Carries everything that turns in a stepper motor with brake and encoder. Stations are mm behind the mounting face.
- Pulley: 8 mm H7 bore, 17 mm long from the shaft's end at -21, two set screws at 90°; pulls sideways with 63 N at the end.
- Bearings: 10 mm bore, 8 mm wide, at 4 to 12 and 34 to 42; inner rings 15.1 mm outside.
- Rotor sheets: 12 mm bore with a flat, at 13 to 33, with an axially magnetised ring between two stacks. The shaft must not bridge its field.
- Brake hub: 8 mm bore, from 78.8 to 91.8, two set screws at 90° at 88.3; up to 1.6 N m.
- Encoder hub: 6 mm bore, from about 108.6 to 117.6, set along the shaft to a gauge; one set screw at 114.6.
- Up to 1,500 rpm; 20,000 a year.

The magnet decides the material: 303 stainless is non-magnetic and turns well. The piece is 138 mm long, turned from both ends on centres, with output and journals ground.

A 14 mm collar at 33 to 34 is the only high point. From it the diameters fall both ways, 12, 10 and 8 mm to the front and 10, 9, 8 and 6 mm to the rear, so every piece slides on from its own end. The collar stops the rotor stacks on one side and the rear bearing on the other, and stays inside the 15.1 mm inner ring.

At the front bearing's edge the 8 mm section bends under 63 × 25 = 1,575 N mm, or 31 MPa.

Flats 0.5 mm deep stand under every set screw, in pairs at 90° for pulley and brake hub, and one runs along the rotor seat to clock the sheets. The last shoulder is at 108, which leaves the encoder hub 0.6 mm for setting. Reliefs at the shoulders let the rotor stacks and the bearing rings seat fully. The brake hub finds no flat face: its bore opens to 8.6 mm at the front, and the chamfer leaves the 9 mm shoulder a face only 8.4 mm across. The hub stops on that chamfer at 78.7, 0.1 mm further forward, and its set screws still land well inside their 6 mm flats.

The model, in build123d:

```python
"""Shaft."""

from math import radians, tan
from build123d import *

LEAD_IN, SLIP, PRESS = 0.3, 0.02, 0.01
CAST_R = 0.8
FRONT_L = 10
STACK_L = 25
BELL_L = 9
PLATE_T = 4
STACK_AT = FRONT_L
BELL_AT = STACK_AT + STACK_L
PLATE_AT = BELL_AT + BELL_L
BRAKE_AT = PLATE_AT + PLATE_T
BEARING_BORE = 10
BEARING_W = 8
JOURNAL_FIT = 0.004  # k5: takes about 6 um of the 8 to 23 um of play in a C3 bearing
FRONT_FLOOR = 3
SEAT_FLOOR = 2
WASHER_H = 1
FRONT_BEARING_AT = FRONT_FLOOR + WASHER_H
REAR_BEARING_AT = PLATE_AT - SEAT_FLOOR - BEARING_W
SHEET = 0.5
ROTOR_AT = 13
CUP_SHEETS = 17
MAGNET_T = 3
MAGNET_AT = ROTOR_AT + CUP_SHEETS * SHEET
COLLAR_AT = MAGNET_AT + MAGNET_T + CUP_SHEETS * SHEET
OUTPUT_D, OUTPUT_L, FLAT_L, FLAT_DEPTH, CENTRE_D, END_CHAMFER = 8, 21, 17, 0.5, 2.5, 0.5
ROTOR_BORE, COLLAR_D, WAIST_D, HUB_BORE, TAIL_D = 12, 14, 9, 8, 6
JOURNAL_OVER, RELIEF_W, RELIEF_DEPTH = 0.5, 1, 0.2
CUP_L = 26
BRAKE_GAP = 0.2
ARMATURE_T = 3.6
DISC_SINK = 1
HUB_SCREW = 9.5
POLE_FACE_AT = BRAKE_AT + CUP_L
ARMATURE_AT = POLE_FACE_AT + BRAKE_GAP
HUB_AT = ARMATURE_AT + ARMATURE_T + DISC_SINK
TAIL_AT = 108
WHEEL_HUB_L = 9
SHAFT_END = TAIL_AT + WHEEL_HUB_L


def lean(length, angle):
    return length * tan(radians(angle))


def half_section(points, rounded=(), radius=CAST_R):
    """A section of (radius, z) points to revolve; the corners listed by number are rounded."""
    with BuildSketch(Plane.XZ) as section:
        with BuildLine():
            Polyline(*points, close=True)
        make_face()
        if rounded:
            fillet([section.vertices().sort_by_distance((*points[k], 0))[0] for k in rounded], radius)
    return section.sketch


SHAFT_STEPS = {
    "output": (OUTPUT_D - PRESS, -OUTPUT_L, FRONT_BEARING_AT),
    "front journal": (BEARING_BORE + JOURNAL_FIT, FRONT_BEARING_AT, FRONT_BEARING_AT + BEARING_W),
    "rotor seat": (ROTOR_BORE - 2 * SLIP, FRONT_BEARING_AT + BEARING_W, COLLAR_AT),
    "collar": (COLLAR_D, COLLAR_AT, REAR_BEARING_AT),
    "rear journal": (BEARING_BORE + JOURNAL_FIT, REAR_BEARING_AT, REAR_BEARING_AT + BEARING_W + JOURNAL_OVER),
    "waist": (WAIST_D, REAR_BEARING_AT + BEARING_W + JOURNAL_OVER, HUB_AT),
    "hub seat": (HUB_BORE - SLIP, HUB_AT, TAIL_AT),
    "tail": (TAIL_D - SLIP, TAIL_AT, SHAFT_END),
}
SHAFT_RELIEFS = [*[(SHAFT_STEPS[k][0], SHAFT_STEPS[k][2] - RELIEF_W) for k in ("front journal", "rotor seat")],
                 *[SHAFT_STEPS[k][:2] for k in ("rear journal", "hub seat", "tail")]]
SCREW_FLAT_L = 6
SHAFT_FLATS = [(OUTPUT_D, -OUTPUT_L, FLAT_L, True),
               (ROTOR_BORE, FRONT_BEARING_AT + BEARING_W, COLLAR_AT - FRONT_BEARING_AT - BEARING_W, False),
               (HUB_BORE, HUB_AT + HUB_SCREW - SCREW_FLAT_L / 2, SCREW_FLAT_L, True),
               (TAIL_D, SHAFT_END - SCREW_FLAT_L, SCREW_FLAT_L, False)]

with BuildPart() as shaft:
    for name, (d, start, end) in SHAFT_STEPS.items():
        r, edge = d / 2, END_CHAMFER if name == "output" else LEAD_IN
        front = [(r - edge, start), (r, start + edge)] if end <= COLLAR_AT else [(r, start)]
        rear = [(r, end - edge), (r - edge, end)] if start > COLLAR_AT else [(r, end)]
        revolve(half_section([(0, start), *front, *rear, (0, end)]), Axis.Z)
    for d, start in SHAFT_RELIEFS:
        with BuildSketch(Plane.XY.offset(start)):
            Circle(COLLAR_D)
            Circle(round(d) / 2 - RELIEF_DEPTH, mode=Mode.SUBTRACT)
        extrude(amount=RELIEF_W, mode=Mode.SUBTRACT)
    for d, start, length, both in SHAFT_FLATS:
        with BuildSketch(Plane.XY.offset(start)):
            with PolarLocations(d / 2, 2 if both else 1, 90, 180):
                Rectangle(2 * FLAT_DEPTH, d)
        extrude(amount=length, mode=Mode.SUBTRACT)
    # 60 degree centres
    for end, way in ((-OUTPUT_L, 1), (SHAFT_END, -1)):
        revolve(half_section([(0, end), (CENTRE_D / 2, end), (0, end + way * lean(CENTRE_D / 2, 60))]), Axis.Z, mode=Mode.SUBTRACT)

result = shaft.part
```
